When a robot's control fails, its arm can run into an end stop at full speed. This piece takes that blow once and is then replaced.

- Energy: 1,200 J in one hit, along its axis.
- Peak force: 90 kN at most, or the cast lugs behind it suffer.
- Seat: a flat face 44 mm wide, with one M6 thread in its middle.
- The other side is a flat metal face that meets it square.
- Room: 48 mm from seat to striker, at the end of the arm's normal travel.
- It must be changeable from the front with a hexagon key.
- Dusty hall, years of waiting between hits.
- Three per robot, 450 a year.

Rubber would return the energy and, in this length, pass on too much force. A thin steel cup that folds like a concertina holds a nearly even force instead, and mild S235 folds without cracking.

The cup is 34 mm across and 42 mm long with a 2.5 mm wall. Its wall yields at pi x 31.5 x 2.5 x 235 = 58 kN, and I estimate 51 kN on average while it folds. Over 26 mm that is 1,330 J. The first peak is estimated at 82 kN; both figures need a crush test.

A chamfer thins the mouth, so the first fold starts there and the peak stays low. The 4 mm floor has a 6.6 mm hole, and the screw's head sits inside the cup, reached through its open end.

Turned from bar and blackened against rust.

The part in FreeCAD (millimetres):

```python
"""Crush buffer."""

import FreeCAD as App
import Part
from FreeCAD import Vector

CLEAR = {3: 3.4, 4: 4.5, 5: 5.5, 6: 6.6, 8: 9, 10: 11, 12: 13.5, 16: 17.5}
LEAD_IN = 0.8
BUFFER_D, BUFFER_WALL, BUFFER_L, BUFFER_FLOOR = 34, 2.5, 42, 4  # a mild steel cup that folds 26 shorter at 51 kN (82 at the most), and so takes 1,330 J


def flange_of(d, start, end):
    return [(d / 2 - LEAD_IN, start), (d / 2, start + LEAD_IN), (d / 2, end)]


CRUSH_BUFFER = [*flange_of(BUFFER_D, 0, BUFFER_L - 1.2), (BUFFER_D / 2 - 1.2, BUFFER_L)]
BUFFER_INSIDE = [(CLEAR[6] / 2, 0), (CLEAR[6] / 2, BUFFER_FLOOR), (BUFFER_D / 2 - BUFFER_WALL, BUFFER_FLOOR), (BUFFER_D / 2 - BUFFER_WALL, BUFFER_L)]

points = [Vector(r, 0, z) for r, z in CRUSH_BUFFER + BUFFER_INSIDE[::-1]]
profile = Part.Face(Part.makePolygon(points + points[:1]))
piece = profile.revolve(Vector(0, 0, 0), Vector(0, 0, 1), 360)

result = piece
Part.show(result)
```
